This part carries a drone's payload release: it hangs from the aircraft and holds the servo and the sliding pin that bears the load. We need 1,500 a year, light, for dusty fields.

Datum: servo shaft axis and front face of the servo's ears; x right, y up, z forward, in mm.
- Servo: case 40.4 × 19.8, from x −30.3 to 10.1; ears 54 × 18.6, with a rib 1.3 high; M3 screws from behind at x −34.85 and 14.65, y ±5.
- Pin bushes, 5.5 outside: on y −15.5, z 7.5, at x −54 to −51, −42 to −39 and −36.5 to −26.5.
- Payload loop, up to 6 thick: enters from below between x −51 and −42, and pulls down with 59 N.
- Aircraft: flat plate at y 15.5; M3 screws at x −44, −25, −6, 13 on z 1, and at −44, −25 on z 7; or cable ties.
- Horn and link swing before and below the servo, right of x −25 and forward of z 4.8.

Low mass and good threads point to 6061-T6, and 1,500 a year doesn't pay for a die, so I mill it from flat bar. The base is a 5 mm plate with a window for the servo. A 2 mm recess in its back pilots the ears and leaves 3 mm for their threads.

Only the jaw, the guide block and the flange's wide part stand 8.5 mm forward, where bushes and front screws need metal. The load slot is 9 mm wide, open below, with a chamfered mouth.

One bore in line through guide block and jaw keeps the bushes true. It is 5.5 H7 in the guide block, with 1.25 mm of wall below, for a press fit. The slot's mouth is cut back by only 0.5 mm, which leaves 0.75 mm of wall at the guide block's edge and 0.72 mm at the jaw's corner; at 1.5 mm it would break 0.25 mm into the bore and 0.28 mm into the jaw's seat. The jaw's tip has only about 2.4 mm² under its bush, so I open that seat to 5.55 and bond the bush. The flange is 3 mm thick over the slot, and slots between its M3 holes take the ties. The rear slot at x −34.5 ends on the web between the windows, so a tie there goes through the front one.

CAD program (CadQuery, mm):

```python
"""Frame. The origin is on the servo shaft's axis, in the plate's front face: 3 mm forward of the ears' front face, so z here is 3 less than in the brief."""

import cadquery as cq
from math import acos, asin, atan2, cos, hypot, sin

BREAK = 0.3  # chamfer on edges and mouths
M2, M3 = 2, 3
TAP_DRILL = {M2: 1.6, M3: 2.5}
PLATE_T, UNTRIMMED = 5, (130, 50)
FRONT = 8.5  # jaw, guide block and wide flange stand so far before the plate
TOP, BOTTOM = 15.5, -19.5
FLANGE_LEFT, FLANGE_STEP, FLANGE_RIGHT, FLANGE_NARROW, FLANGE_T = -50, -21, 18.4, 3.5, 3
FLANGE_LAND, CREST_R, COVE_R = 1.5, 2, 6  # the narrow flange's face runs into the plate over a round and a hollow arc
STEP_R = 2  # the ball mill's blend along the foot of the wide flange
NARROW_SWEEP = acos(1 - FLANGE_NARROW / (CREST_R + COVE_R))  # of each arc
CREST_Y = TOP - FLANGE_LAND
COVE_Y = CREST_Y - (CREST_R + COVE_R) * sin(NARROW_SWEEP)
WIDE_SWEEP = asin((TOP - FLANGE_T - STEP_R - COVE_Y) / (COVE_R - STEP_R))  # of the cove under the wide flange
SLOT_LEFT, SLOT_RIGHT, SLOT_TOP, SLOT_R, SLOT_MOUTH = -51, -42, -1.2, 4, 0.5  # a larger mouth thins the wall under the bushes' seats, and over 1.2 breaks into them
GUIDE_END, GUIDE_TOP, FOOT_R = -25.5, -11, 0.5
RAIL_BOTTOM, RAIL_FILLET = -13.3, 3.2  # under the servo
LOBE_R, NOSE_R, NOTCH_R, JAW_R, JAW_END = 4.5, 5, 5, 11, -56
FRAME_OUTLINE = [
    (FLANGE_RIGHT, TOP, 0),
    (FLANGE_LEFT, TOP - LOBE_R, LOBE_R),
    (-55.5, 1.6, -4.5),  # waist
    (JAW_END + JAW_R, -11.5, JAW_R),  # back of the jaw
    (-52.4, BOTTOM + 0.7, 0.7),
    (SLOT_LEFT, BOTTOM + SLOT_MOUTH, 0),
    (SLOT_LEFT + SLOT_R, SLOT_TOP - SLOT_R, -SLOT_R),
    (SLOT_RIGHT - SLOT_R, SLOT_TOP - SLOT_R, -SLOT_R),
    (SLOT_RIGHT, BOTTOM + SLOT_MOUTH, 0),
    (SLOT_RIGHT + SLOT_MOUTH, BOTTOM, 0),
    (GUIDE_END - 1, BOTTOM + 1, 1),
    (GUIDE_END + RAIL_FILLET, RAIL_BOTTOM - RAIL_FILLET, -RAIL_FILLET),
    (10.5, RAIL_BOTTOM + NOSE_R, NOSE_R),
    (15, 0, NOSE_R),
    (21, 9.4, -NOTCH_R),  # round notch under the flange's end
    (FLANGE_RIGHT, 13.7, 0),
]
BLOCK_OUTLINE = [  # within it the frame keeps its full depth
    (-60, BOTTOM - 2, 0),
    (GUIDE_END, BOTTOM - 2, 0),
    (GUIDE_END - 0.8, GUIDE_TOP - 0.8, 0.8),
    (-33, GUIDE_TOP + 5, -5),
    (-48.7, -8.6, 10.7),
    (-60, 2.1, 0),
]
LIGHTENING_OUTLINE = [(-40.5, 9, 1.9), (-49.4, 9.1, 1.8), (-46.5, 5.6, 3.2), (-48.3, 12.4, 10)]
WINDOW_L, WINDOW_W, WINDOW_R = 41.2, -2 * GUIDE_TOP, 1.6  # for a standard servo's case
RECESS_END, RECESS_W, RECESS_DEPTH = -37.6, 19, 2  # in the plate's back; it pilots the servo's ears
RELIEF_L, RELIEF_W, RELIEF_DEPTH = 54.6, 2.6, 1.5  # in the recess, for the ribs on the ears
SEAT_T = PLATE_T - RECESS_DEPTH
SPARE_X, SPARE_D = 16.3, 4
MOUNT_PITCH, MOUNT_FIRST = 19, -44  # for the aircraft's M3 screws, which go in as far as the flange is thick
MOUNT_ROWS = [(-2, 4), (4, 2)]  # z of a row, and its holes; ISO 4762 or ISO 7380 heads stand side by side
MOUNT_THROUGH, MOUNT_BLIND, MOUNT_RUN_OUT = 7, 4.8, 0.8  # depths
TIE_L, TIE_W, TIE_DEPTH = 11, 2.5, 5  # slots for cable ties; the rear ones open into the windows, the leftmost only at its ends
MOUNT_HOLES = [(MOUNT_FIRST + k * MOUNT_PITCH, z) for z, count in MOUNT_ROWS for k in range(count)]
TIE_SLOTS = [(MOUNT_FIRST + (k + 0.5) * MOUNT_PITCH, z) for z, count in MOUNT_ROWS for k in range(count - 1)]
BORE_Y, BORE_Z = -15.5, 4.5
BORE_D, BORE_LEAD = 5.5, 0.3  # H7 seat for ISO 3547 bushes, in line through guide block and jaw, with its lead-in
JAW_SEAT_D = 5.55  # H7; the jaw's tip is too slight for a press fit, so the seat is opened there and its bush bonded
PIN_REACH = 39
CASE_L = 40.4
SHAFT_FROM_END = 10.1
CASE_MID = SHAFT_FROM_END - CASE_L / 2
EAR_PITCH_X, EAR_PITCH_Y = 49.5, 10  # standard servo pattern
EAR_HOLES = [(CASE_MID + x * EAR_PITCH_X / 2, y * EAR_PITCH_Y / 2) for x in (-1, 1) for y in (-1, 1)]


def tangents(arcs):
    """The straight from each arc of an outline to the next: its start and its end."""
    lines = []
    for (x0, y0, r0), (x1, y1, r1) in zip(arcs, arcs[1:] + arcs[:1]):
        heading = atan2(y1 - y0, x1 - x0) + asin((r0 - r1) / hypot(x1 - x0, y1 - y0))
        lines.append(((x0 + r0 * sin(heading), y0 - r0 * cos(heading)), (x1 + r1 * sin(heading), y1 - r1 * cos(heading))))
    return lines


def outline(arcs):
    """A closed wire of arcs joined by their tangents."""
    lines = tangents(arcs)
    wire = cq.Workplane("XY").moveTo(*lines[0][0])
    for k, (_, end) in enumerate(lines):
        wire = wire.lineTo(*end)
        following = (k + 1) % len(arcs)
        if arcs[following][2]:
            wire = wire.tangentArcPoint(lines[following][0], relative=False)
    return wire.close()


def cove_point(sweep):
    """The point (y, z) of the cove at an angle from its foot."""
    return COVE_Y + COVE_R * sin(sweep), COVE_R * (1 - cos(sweep))


def flange_step():
    """What the flange gives up at the horn's end, where its face runs smoothly into the plate."""
    return (
        cq.Workplane("YZ", origin=(FLANGE_STEP, 0, 0))
        .moveTo(COVE_Y, 0)
        .threePointArc(cove_point(NARROW_SWEEP / 2), cove_point(NARROW_SWEEP))
        .tangentArcPoint((CREST_Y, FLANGE_NARROW), relative=False)
        .lineTo(2 * TOP, FLANGE_NARROW)
        .lineTo(2 * TOP, TOP)
        .lineTo(0, TOP)
        .lineTo(0, 0)
        .close()
        .extrude(UNTRIMMED[0] / 2)
        .edges("<X")
        .filter(lambda e: e.Center().z < FLANGE_NARROW + BREAK)
        .fillet(STEP_R)
    )


def mount_depth(x):
    """The flange's holes run through into the windows; the one beyond them ends in the plate."""
    return MOUNT_THROUGH if x < CASE_MID + WINDOW_L / 2 else MOUNT_BLIND


# plate, with jaw and guide block standing on it
frame = (
    cq.Workplane("XY", origin=(0, 0, -PLATE_T))
    .box(*UNTRIMMED, PLATE_T, centered=(True, True, False))
    .union(outline(BLOCK_OUTLINE).extrude(FRONT))
    .edges(cq.selectors.BoxSelector((-61, BOTTOM - 3, -1), (GUIDE_END + 1, 3, 1)))
    .fillet(FOOT_R)
)

# flange, on a cove that rises out of the plate's face
flange = (
    cq.Workplane("YZ", origin=(FLANGE_LEFT, 0, 0))
    .moveTo(COVE_Y, 0)
    .threePointArc(cove_point(WIDE_SWEEP / 2), cove_point(WIDE_SWEEP))
    .tangentArcPoint((TOP - FLANGE_T, COVE_R - (COVE_R - STEP_R) * cos(WIDE_SWEEP)), relative=False)
    .lineTo(TOP - FLANGE_T, FRONT)
    .lineTo(TOP, FRONT)
    .lineTo(TOP, 0)
    .close()
    .extrude(FLANGE_RIGHT - FLANGE_LEFT + 1)
)
frame = frame.union(flange).cut(flange_step())

# all trimmed to the outline
frame = frame.intersect(outline(FRAME_OUTLINE).extrude(FRONT, both=True))
frame = frame.edges(">Z").chamfer(BREAK)

# windows
frame = frame.cut(outline(LIGHTENING_OUTLINE).extrude(PLATE_T, both=True))
window = (
    cq.Workplane("XY", origin=(CASE_MID, 0, 0))
    .box(WINDOW_L, WINDOW_W, 2 * PLATE_T)
    .edges("|Z")
    .fillet(WINDOW_R)
)
frame = frame.cut(window)
frame = frame.copyWorkplane(cq.Workplane("XY", origin=(SPARE_X, 0, 0))).cskHole(SPARE_D, SPARE_D + 2 * BREAK, 90, PLATE_T)

# the servo's seat: a recess for its ears, four threads countersunk from both sides, and room for its ribs
recess = (
    cq.Workplane("XY", origin=(RECESS_END, 0, -PLATE_T))
    .box(UNTRIMMED[0] / 2, RECESS_W, RECESS_DEPTH, centered=(False, True, False))
    .edges("|Z")
    .fillet(WINDOW_R)
)
frame = frame.cut(recess)
frame = frame.edges("<Z").chamfer(BREAK)  # leads the servo in
for side in (cq.Plane((0, 0, 0), (1, 0, 0), (0, 0, 1)), cq.Plane((0, 0, -SEAT_T), (1, 0, 0), (0, 0, -1))):
    frame = frame.copyWorkplane(cq.Workplane(side)).pushPoints(EAR_HOLES).cskHole(M3, M3 + BREAK, 90, SEAT_T)
relief = cq.Workplane("XY", origin=(CASE_MID, 0, -SEAT_T)).slot2D(RELIEF_L, RELIEF_W).extrude(RELIEF_DEPTH)
frame = frame.cut(relief)

# the bushes' seat, in line through guide block and jaw
frame = frame.copyWorkplane(cq.Workplane("YZ", origin=(GUIDE_END, BORE_Y, BORE_Z))).cskHole(
    BORE_D, BORE_D + 2 * BORE_LEAD, 90, PIN_REACH
)
frame = frame.copyWorkplane(cq.Workplane("ZY", origin=(JAW_END, BORE_Y, BORE_Z))).hole(JAW_SEAT_D, SLOT_LEFT - JAW_END)

# threads and tie slots of the flange
for x, z in MOUNT_HOLES:
    mouth = cq.Workplane("ZX", origin=(x, TOP, z))
    frame = frame.copyWorkplane(mouth).cskHole(M3, M3 + BREAK, 90, mount_depth(x) - MOUNT_RUN_OUT)
    frame = frame.copyWorkplane(mouth).hole(TAP_DRILL[M3], mount_depth(x))
tie_slots = cq.Workplane("XZ", origin=(0, TOP, 0)).pushPoints(TIE_SLOTS).slot2D(TIE_L, TIE_W).extrude(TIE_DEPTH)
frame = frame.cut(tie_slots)
# the slots' round ends are the smallest arcs in the flange's face; the chamfer follows them all round
frame = frame.faces(">Y").edges(cq.selectors.RadiusNthSelector(0)).chamfer(BREAK)

result = frame
```
